Two motor driver boards in a robot get rid of their heat through the steel floor they stand on. This part lies between, and lets both go in and out as one unit. Datum: its centre, on the floor.

- M4 threads in the floor at (±36, ±87), reached from above.
- Board holes for M3 at x ±39.5, y ±9.5 and ±72.5. The boards' undersides are 6 mm above the floor. Each board covers x from -44 to 60 and, on its own side, y from 5 to 77.
- Under each board's transistors, at (18, ±41), sits a soft heat pad, 20 x 46 mm. It is 3.5 mm thick and should be squeezed by 0.5 mm.
- Free floor: x from -50 to 63, y up to 107 on the right.
- Closed box, no fan. Yearly: 50.

Heat has to spread sideways from two small pads and then cross into the floor, so I want aluminium, flat and bare. Paint or anodising would only add a layer to the joint. 5052 sheet is laser cut and deburred; burrs would hold the plate off the floor.

The thickness follows from the stack. The boards stand 6 mm above the floor and the squeezed pad takes 3 mm, which leaves exactly 3 mm for the plate.

It measures 92 x 190 mm, enough to reach all board supports and floor screws inside the free area. The eight 4.2 mm holes take self-clinching standoffs, pressed in flush so that the underside stays flat. The floor screws pass 4.5 mm holes outside the boards' long edges. Both boards can therefore be mounted on the bench and the unit screwed down from above.

CAD program (CadQuery, mm):

```python
"""Heat plate."""

import cadquery as cq

PLATE = 3
CLEAR = {2.5: 2.9, 3: 3.4, 4: 4.5, 6: 6.6, 12: 13}  # clearance holes
STANDOFF_D = 4.2


def corners(x, y, at=(0, 0)):
    """Four places, x and y to either side of a middle."""
    return [(at[0] + i * x, at[1] + k * y) for i in (-1, 1) for k in (-1, 1)]


HEAT_PLATE_L = 92
HEAT_PLATE_W = 190
HEAT_PLATE_SCREWS = corners(36, 87)
DRIVER_Y = 41

DRIVER_POSTS = [at for side in (-1, 1) for at in corners(39.5, 31.5, (0, side * DRIVER_Y))]

result = (
    cq.Workplane("XY")
    .rect(HEAT_PLATE_L, HEAT_PLATE_W)
    .extrude(PLATE)
    .edges("|Z")
    .fillet(4)
    .cut(cq.Workplane("XY").pushPoints(HEAT_PLATE_SCREWS).circle(CLEAR[4] / 2).extrude(PLATE))
    .cut(cq.Workplane("XY").pushPoints(DRIVER_POSTS).circle(STANDOFF_D / 2).extrude(PLATE))
)
```
